- Closes the gear room of a robot's lamp carrier and holds the motor that rolls the camera head.
- Datum: front face, on the roll axis; y sideways, z up.
- Carrier: outline y ±45, z −61 to 44, open between its legs (y ±24 below z −31). Ears stick out backwards beyond y ±36 above z 17. Its gear room spans y ±22 from z 33 down to −7 and y ±39.5 from there to −19, then runs down inside each leg to z −50, between y 31.5 and 39.5 below z −30.
- Driven gear on the axis: 34 teeth, module 0.8, 1 to 6.5 mm ahead.
- Motor: 16 mm, pilot 6 mm, two M2 threads 5.8 mm off centre, shaft 6.5 mm long with an 18-tooth pinion on its last 3.5 mm.
- Behind: a cover 52 x 58 mm, centred at z 10, over a circuit board wired to the gear room. The board stands on four posts with M3 studs 6 mm long, at y ±15.5, z 28 and y ±12, z −9.5.
- Cable gland M12 x 1.5 at y −34, z −21; a 14 mm grommet on the axis.
- Both neighbours carry their own seals. Gas at 1 bar, sewage outside. 200 a year.

The plate's first task is the gear mesh. The motor sits 0.8 × (18 + 34) / 2 = 20.8 mm above the axis, and two 3 mm dowel holes fix that distance to the carrier. Dowel holes and motor pilot are cut in one set-up.

At 6 mm thick the plate gives the gland four turns of thread. The motor sinks 3.5 mm into it and leaves a 2.5 mm wall. Its pinion then reaches from 0.5 to 4 mm ahead, which puts 3 mm of its teeth in mesh.

Both faces stay flat, as the neighbours bring the seals. The outline follows the carrier and narrows to 71 mm between the ears. Six M3 screws hold the plate and four more pass through it for the cover. Four M3 threads take the circuit board's posts. Two slots of 17 x 7 mm let wires and gas through to the circuit board. Milled from 6061-T6 plate and anodised.

The part in CadQuery (millimetres):

```python
"""Back plate."""

import cadquery as cq

SIDES = (-1, 1)
CLEARANCE = {2: 2.4, 3: 3.4}
SUNK_HEAD = 2.24  # ISO 10642: head over thread diameter
GLAND_D = 12
DOWEL_PLAY = 0.02  # in the piece that lifts off its dowels
WAIST_Y = 45
CARRIER_TOP = 44
EAR_Y = 36
EAR_Z = 17
CARRIER_Y = WAIST_Y - 0.1
FOOT = [(CARRIER_Y, -61), (24, -61), (24, -31)]  # over one of the carrier's legs
BACK_T = 6
BACK_SCREWS = [(s * y, z) for y, z in ((38, 6), (35, -57), (30, 38)) for s in SIDES]
SMALL_DOWEL, BACK_DOWELS = (3, 8), [(s * 30.5, 8) for s in SIDES]
CARRIER_GLAND, BACK_WINDOWS = (-34, -21), [(s * 18, 3) for s in SIDES]
CAN_SCREWS = [(s * y, z) for y, z in ((31, 24), (14, -26)) for s in SIDES]
HEAD_POSTS = [(s * y, z) for y, z in ((15.5, 28), (12, -9.5)) for s in SIDES]
STUB_GROMMET_D = 14
FINE_MODULE = 0.8
PINION_TEETH = 18
ROLL_TEETH = 34
ROLL_MOTOR_Z = FINE_MODULE * (PINION_TEETH + ROLL_TEETH) / 2
HEAD_MOTOR = [(16, 19), (15.6, 18), (14, 5)]
HEAD_PILOT = 6
HEAD_MOTOR_WALL = 2.5
HEAD_MOTOR_SCREWS = [(0, s * 5.8) for s in SIDES]

FOOT_RADII = [6, 6, 6.5]

half = [(EAR_Y - 0.5, CARRIER_TOP - 0.5), (EAR_Y - 0.5, EAR_Z - 4), (CARRIER_Y, EAR_Z - 10)] + FOOT
radii = [3, 5.5, 3] + FOOT_RADII

plate = (
    cq.Workplane("YZ")
    .polyline(half + [(-y, z) for y, z in half[::-1]])
    .close()
    .extrude(BACK_T)
)
for (y, z), r in zip(half, radii):
    for s in SIDES:
        corner = cq.selectors.NearestToPointSelector((BACK_T / 2, s * y, z))
        plate = plate.edges("|X").edges(corner).fillet(r)

plate = (
    plate.copyWorkplane(cq.Workplane("YZ", origin=(BACK_T, 0, 0)))
    .pushPoints(BACK_WINDOWS)
    .slot2D(10 + 7, 7, 90)
    .cutBlind(-BACK_T)
    .pushPoints([(0, ROLL_MOTOR_Z)])
    .hole(HEAD_MOTOR[0][0] + 0.5, BACK_T - HEAD_MOTOR_WALL)
    .pushPoints([(0, ROLL_MOTOR_Z)])
    .hole(HEAD_PILOT + 0.1)
)
plate = (
    plate.copyWorkplane(cq.Workplane("ZY"))
    .pushPoints([(ROLL_MOTOR_Z, y) for _, y in HEAD_MOTOR_SCREWS])
    .cskHole(CLEARANCE[2], SUNK_HEAD * 2, 90)
)
plate = (
    plate.copyWorkplane(cq.Workplane("YZ", origin=(BACK_T, 0, 0)))
    .pushPoints([(0, 0)])
    .hole(STUB_GROMMET_D)  # for the grommet
    .pushPoints([CARRIER_GLAND])
    .hole(GLAND_D)
    .pushPoints(HEAD_POSTS)
    .hole(3)
    .pushPoints(BACK_SCREWS + CAN_SCREWS)
    .hole(CLEARANCE[3])
    .pushPoints(BACK_DOWELS)
    .hole(SMALL_DOWEL[0] + DOWEL_PLAY)
)

result = plate
```
